A connecting rod inside a robot arm swings on a 22205 bearing at each end. Design the part that holds the bearing's inner ring on its pin and gives the outer seal something to run on.

Take the ring's outer face as zero, outward positive. The pin is 25 mm in diameter, ends at -0.2 mm and has an M8 thread 14 mm deep. The ring rests on a pin shoulder at its other side. The seal has a 32 mm lip diameter and sits from 3 to 7 mm, flush with the mouth of the rod's eye. The arm's wall is near: nothing may stand more than 2 mm beyond that mouth.

The rod's 17 kN act across the pin, not along it. Greased, dusty surroundings. 2,000 a year.

Holding the ring and carrying the seal can be one turned piece: 32 mm across for the lip and 7 mm long, so that it ends level with the eye's mouth. It bears on the ring outside the 25 mm pin. Because the pin ends 0.2 mm short, the screw clamps the ring and not the pin.

On a flat face the 4.4 mm head of an M8 button screw would break the 2 mm limit. A 15 mm recess, 3 mm deep, lets it stand only 1.4 mm proud. That leaves 4 mm under the head, and an M8 x 16 screw enters the pin by 11.8 mm.

Both outer edges are chamfered by 0.5 mm, so that the seal slides on without being cut. Free-cutting steel, zinc plated, is enough, as the rod's force passes through the bearing into the pin.

CAD program (build123d, mm):

```python
"""Rod washer."""

from build123d import *

LEAD_IN = 0.5
SEAL_LEAD = (2.25, 5)  # depth and length of the cone that opens a seal's lip, DIN 3760
ROD_BEARING = 9
ROD_MOUTH = 16  # each outer ring lies between a shoulder and a circlip, for which the eye is wider on this side
END_WASHER_BORE = [0, 8.5, 4]
ROD_WASHER, ROD_WASHER_BORE = [0, 32, ROD_MOUTH - ROD_BEARING], [*END_WASHER_BORE, 15, ROD_MOUTH - ROD_BEARING]


def outline(points, radius=0):
    face = Face(Wire.make_polygon(points))
    return face.fillet_2d(radius, face.vertices()) if radius else face


def contour(steps, inside=False, sharp=None, track=None):
    """Points (r, z) along steps [z, d, z, d, ..., z], with a lead-in on each exposed corner but those of the diameter sharp; an end of the diameter track has a seal's."""
    zs, ds, sign = steps[::2], steps[1::2], -1 if inside else 1
    points = []
    for k, d in enumerate(ds):
        for end, other in ((0, k - 1), (1, k + 1)):
            rise = sign * (d - ds[other]) / 2 if 0 <= other < len(ds) else 9
            size = 0 if d == sharp or rise < 0.75 else LEAD_IN if rise > 1.6 and d > 12 and zs[k + 1] - zs[k] > 1.5 else 0.3
            size, length = SEAL_LEAD if d == track and not 0 <= other < len(ds) else (size, size)
            corner = [(d / 2 - sign * size, zs[k + end]), (d / 2, zs[k + end] + (-length if end else length))]
            points += corner[::-1 if end else 1] if size else corner[:1]
    return points


def section(steps, bore=None, sharp=None, track=None):
    """Points (r, z) round the half section of a turned piece; the bore may be blind."""
    inner = contour(bore, True) if bore else [(0, steps[0]), (0, steps[-1])]
    if bore and bore[0] > steps[0]:
        inner = [(0, steps[0]), (0, bore[0]), (bore[1] / 2, bore[0]), *inner[2:]]
    elif bore and bore[-1] < steps[-1]:
        inner = [*inner[:-2], (bore[-2] / 2, bore[-1]), (0, bore[-1]), (0, steps[-1])]
    return contour(steps, sharp=sharp, track=track) + inner[::-1]


def turned(steps, bore=None):
    """The sketch that a turned piece is revolved from."""
    return Rot(90, 0, 0) * outline(section(steps, bore))


with BuildPart() as washer:
    revolve(turned(ROD_WASHER, ROD_WASHER_BORE))

result = washer.part
```
